The transformer room of an outdoor substation has a double door that also lets cooling air in. This is the right-hand leaf, which carries the lock.

Heights from the sill, widths from the hinge axis:
- The opening is 1,768 mm high. The other leaf begins 505 mm across.
- Four hinges at 141, 633, 1,125 and 1,617 mm, each with M6 screws 27 and 50 mm across.
- A sponge seal, 9 mm thick, its face 22 mm behind the leaf's outer face; press it by about a third.
- Lock at 879 mm, 395 mm across: body 83 × 61 mm, M5 studs 49 mm to each side.
- Two louvre plates with filters, centred 251.5 mm across, at 441 and 1,317 mm. Free window 266 × 580; M5 screws at ±141 and ±304 mm.
- 375 m³/h of air through the leaf. With a louvre off, no finger may enter.
- 150 a year, outdoors.

Air in, fingers out: that settles the two vented fields. Instead of open windows with separate guards, I cut slots in the skin itself, 127 × 12 mm, in two columns of 24 rows behind each louvre. The standard test finger is 12 mm thick, so the slots have no reserve and are to be tested with it. The 96 slots give 0.146 m², so 375 m³/h moves at only 0.7 m/s.

The leaf is a pan of 2 mm DC01, laser-cut, folded and powder coated. It is 499 × 1,750 mm, which leaves 4 mm to the other leaf. Its edges are turned back to 25 mm. They stiffen the sheet and press 3 mm into the 9 mm seal, the third that was asked for.

The lock's cut-out is 84 × 62 mm, half a millimetre free all round, with 5.5 mm holes for the studs. Eight 6.6 mm holes take the hinge screws. Everything is cut in one pass before folding.

CAD program (CadQuery, mm):

```python
"""Louvred lock door."""

import cadquery as cq

BOTH = (-1, 1)
CLEAR = {3: 3.4, 4: 4.5, 5: 5.5, 6: 6.6, 8: 9, 10: 11, 12: 13.5, 16: 17.5}
SHEET = 2
TX_FRONT = (-655, 355)
DOOR_H = 1750
DOOR_D = 25
GAP = 4
HINGE_PITCH = 492
HINGE_HOLES = (27, 50)
HINGE_Z = [HINGE_PITCH * k for k in (-1.5, -0.5, 0.5, 1.5)]
LOUVRE_Z = 438
HOOD_PITCH = 47.5
HOODS = 12
HOOD_Z = [(k - (HOODS - 1) / 2) * HOOD_PITCH for k in range(HOODS)]
LOUVRE_SCREWS = [(x, z) for x in (-141, 141) for z in (-304, 304)]
LOUVRE_CUT = (266, 580)
LOUVRE_HOLE = 6
WALL_SLOT = 12
DOOR_SLOT_Z = [z + s * HOOD_PITCH / 4 for z in HOOD_Z for s in BOTH]
LOCK_CUT = (84, 62)
LOCK_STUDS = [(-49, 0), (49, 0)]
TX_LOCK_X = 106


def span(limits):
    return limits[1] - limits[0]


def leaf_width(opening, leaves):
    return (span(opening) - (leaves + 1) * GAP) / leaves


def folded(plane, size, length):
    """Bent sheet with a flange at each side; the inside radius is one thickness."""
    half, t, r = size / 2, SHEET, 2 * SHEET
    return (
        cq.Workplane(plane)
        .moveTo(-half, DOOR_D)
        .lineTo(-half, r)
        .tangentArcPoint((r, -r))
        .lineTo(half - r, 0)
        .tangentArcPoint((r, r))
        .lineTo(half, DOOR_D)
        .lineTo(half - t, DOOR_D)
        .lineTo(half - t, r)
        .tangentArcPoint((-t, -t))
        .lineTo(r - half, t)
        .tangentArcPoint((-t, t))
        .lineTo(t - half, DOOR_D)
        .close()
        .extrude(length / 2, both=True)
    )


width = leaf_width(TX_FRONT, 2)
slot = (LOUVRE_CUT[0] - WALL_SLOT) / 2
lock_x = TX_LOCK_X - width / 2

hinge_points = [((width + GAP) / 2 - x, z) for x in HINGE_HOLES for z in HINGE_Z]
stud_points = [(lock_x + x, z) for x, z in LOCK_STUDS]
slot_points = [
    (i * (slot + WALL_SLOT) / 2, s * LOUVRE_Z + z)
    for s in BOTH
    for i in BOTH
    for z in DOOR_SLOT_Z
]
screw_points = [(x, s * LOUVRE_Z + z) for s in BOTH for x, z in LOUVRE_SCREWS]

# Folded pan about the middle of its face
side_folds = folded("XY", width, DOOR_H - 4 * SHEET)
end_folds = folded(
    cq.Plane(origin=(0, 0, 0), xDir=(0, 0, 1), normal=(-1, 0, 0)),
    DOOR_H,
    width - 4 * SHEET,
)

result = (
    side_folds.union(end_folds)
    .copyWorkplane(cq.Workplane("XZ"))
    .pushPoints(hinge_points)
    .circle(CLEAR[6] / 2)
    .cutBlind(-SHEET)
    .pushPoints([(lock_x, 0)])
    .rect(*LOCK_CUT)
    .cutBlind(-SHEET)
    .pushPoints(stud_points)
    .circle(CLEAR[5] / 2)
    .cutBlind(-SHEET)
    .pushPoints(slot_points)  # with the louvre off, they still bar a finger
    .rect(slot, WALL_SLOT)
    .cutBlind(-SHEET)
    .pushPoints(screw_points)
    .circle(LOUVRE_HOLE / 2)
    .cutBlind(-SHEET)
)
```
